Over the battery of a greenhouse robot, the flat hood has an opening 312 mm wide and 187 mm long, which needs a lid that one person can take off and that sheds dripping water. Measured from the opening's centre, the hood has M4 nuts at 170 mm to each side and 70 mm before and behind, with 3.5 mm spacers on them; a foam ring 328 × 203 mm outside, 5 mm thick when free, lies round the opening, the hood ends 105.5 mm behind the centre, and a socket box stands 21 mm ahead of the opening. Forty a year are wanted.

The foam only seals if the lid stays flat between four screws 340 mm apart, so stiffness shapes this part more than strength. I fold it from 2 mm 5052 sheet and give it a 16 mm flange along both long edges. The front one turns up and serves as a grip. The rear one turns down, 2 mm behind the hood's end, so water drips off outside instead of creeping under.

The plate is 360 mm wide and covers the foam all round. Its front bend ends 15 mm ahead of the opening, which leaves 6 mm to the socket box. The screws sit outside the foam ring, so the lid's holes need no seal, and the spacers stop the lid at 3.5 mm, a squeeze of 30%. The flanges' free corners are rounded to 4 mm for the hands that lift it.

The model, in CadQuery:

```python
"""Battery hatch. Its two flanges keep it flat on the gasket: a grip in front, a drip edge behind."""

import cadquery as cq

TUB_T = 4
TUB_HALF = 160
TUB_END = 955
TUB_IN = TUB_HALF - TUB_T
HOOD_T = 2
HATCH_Y = (768, TUB_END)
HATCH_HALF = TUB_IN
HOOD_END = TUB_END + 12

CLEARANCE = {2.9: 3.4, 3: 3.4, 3.5: 3.9, 4: 4.5, 5: 5.5, 6: 6.6, 8: 9, 10: 11}

t, w, front, back = HOOD_T, HATCH_HALF + 24, HATCH_Y[0] - 11 - sum(HATCH_Y) / 2, HOOD_END - sum(HATCH_Y) / 2
r = t  # inside bend radius
leg = 12

# The bent sheet, seen from the side
piece = (
    cq.Workplane("YZ")
    .moveTo(front, 0)
    .lineTo(back, 0)
    .tangentArcPoint((back + r, -r), relative=False)
    .lineTo(back + r, -r - leg)
    .lineTo(back + r + t, -r - leg)
    .lineTo(back + r + t, -r)
    .tangentArcPoint((back, t), relative=False)
    .lineTo(front, t)
    .tangentArcPoint((front - r, t + r), relative=False)
    .lineTo(front - r, t + r + leg)
    .lineTo(front - r - t, t + r + leg)
    .lineTo(front - r - t, t + r)
    .tangentArcPoint((front, 0), relative=False)
    .close()
    .extrude(w, both=True)
)

# Rounded corners of the flanges
piece = piece.edges("|Y and (>Z or <Z)").fillet(4)

# Clearance holes for the hatch screws
piece = (
    piece.copyWorkplane(cq.Workplane("XY", origin=(0, 0, t)))
    .rarray(2 * (HATCH_HALF + 14), 2 * 70, 2, 2)
    .hole(CLEARANCE[4], t)
)

result = piece
```
